Inside the dry stem of a swimming robot, a crank of 10 mm throw moves an upright rod by 20 mm, and this part connects the two. Measured from the crank pin's axis, the rod's cross hole is 33 mm away and parallel. The crank pin is a shoulder screw, 4 mm in diameter and 6 mm long, standing on a disc of 14 mm radius about the crank's axis; the rod's axis crosses the middle of that shoulder, 3 mm in front of the disc, and at the top of the stroke the stem's roof is 5 mm above the cross hole. The rod is 6 mm across, ends 3.5 mm below its 3 mm cross hole, and takes a 2.95 mm bronze pin that this part must hold still. It pushes and pulls with 24 N while leaning up to 17.6°, at 50 turns a minute; two are built a year.

At 24 N, strength is easy to find and clearance is not. Printed resin is enough, laid flat so that both eyes stand upright.

- The big end is 5.6 mm wide on a 6 mm shoulder, which leaves 0.4 mm of side play. Its 4.3 mm bore runs free on the 4 mm pin.
- The upper end must straddle a 6 mm rod, so it is a fork 11 mm wide with a 6.4 mm gap. That is wider than the space in front of the disc, so the fork may start only beyond the disc's edge. At the bottom of the stroke that edge is 24 mm above the pin; the fork starts at 25 mm.
- The slot goes 5 mm below the cross hole. At full lean the rod's lower corner reaches 3.5 × cos 17.6° + 3 × sin 17.6° = 4.2 mm. The fork's round top, 4 mm above the hole, passes 1 mm under the roof.
- The weakest section is the fork's root, 3 mm high and 8 mm wide under the slot. Each cheek's 12 N acts 4.35 − 2.8 = 1.55 mm outside the shank and bends it: 12 × 1.55 / (8 × 3² / 6) = 1.6 MPa. Beside the bronze pin it is 24 / (2 × 2.3 × 4.95) = 1.1 MPa.
- One pin hole ends at a stop. The pin is glued in the fork and turns in the rod.

CAD program (FreeCAD, mm):

```python
"""Connecting rod. Big end at the origin, fork up z, pins along y."""

import FreeCAD as App
import Part
from FreeCAD import Vector

CONROD, BIG_END_W, FORK_W = 33, 5.6, 11
WRIST_D = 3
CRANK_PIN_D = 4
ROD_D = 6
RUN = 0.3
WRIST_PLAY = 0.05
PIN_STOP = 0.7  # the bronze pin goes in dry against a stop in the far cheek, and a drop of epoxy then closes the near one
SIDE_PLAY = 0.2


def turned(points):
    """A half section (r, z) revolved about Z."""
    vectors = [Vector(r, 0, z) for r, z in points]
    face = Part.Face(Part.makePolygon(vectors + vectors[:1]))
    return face.revolve(Vector(0, 0, 0), Vector(0, 0, 1), 360)


def eye(d, width, lead=0.3):
    """A pin hole along z with a lead-in at each end."""
    r, h = d / 2, width / 2
    return turned([(0, -h), (r + lead, -h), (r, lead - h), (r, h - lead), (r + lead, h), (0, h)])


def pin_seat(d, width, lead=0.3):
    """A pin hole along z with a lead-in at -z, and at +z a stop with a small hole to drain it and push the pin out."""
    r, h = d / 2, width / 2
    return turned([(0, -h), (r + lead, -h), (r, lead - h), (r, h - PIN_STOP), (r / 2, h - PIN_STOP), (r / 2, h), (0, h)])


def plate(points, arc_mid, width):
    """An outline (x, z), closed by an arc through arc_mid, with its width centred on y."""
    vectors = [Vector(x, -width / 2, z) for x, z in points]
    mid = Vector(arc_mid[0], -width / 2, arc_mid[1])
    arc = Part.Arc(vectors[-1], mid, vectors[0]).toShape()
    wire = Part.Wire(Part.makePolygon(vectors).Edges + [arc])
    return Part.Face(wire).extrude(Vector(0, width, 0))


# the sides of the rod, at x = 4, meet the 5 mm radius of the big end at z = 3
rod = plate([(4, 3), (4, CONROD), (-4, CONROD), (-4, 3)], (0, -5), BIG_END_W)
fork = plate([(-4, CONROD), (-4, CONROD - 8), (4, CONROD - 8), (4, CONROD)], (0, CONROD + 4), FORK_W)
rod = rod.fuse(fork).removeSplitter()

slot_w = ROD_D + 2 * SIDE_PLAY
rod = rod.cut(Part.makeBox(10, slot_w, 10, Vector(-5, -slot_w / 2, CONROD - 5)))

crank_eye = eye(CRANK_PIN_D + RUN, BIG_END_W).rotated(Vector(0, 0, 0), Vector(1, 0, 0), 90)
wrist_seat = pin_seat(WRIST_D + WRIST_PLAY, FORK_W).rotated(Vector(0, 0, 0), Vector(1, 0, 0), -90)
rod = rod.cut(crank_eye)
rod = rod.cut(wrist_seat.translated(Vector(0, 0, CONROD)))

result = rod.removeSplitter()
Part.show(result)
```
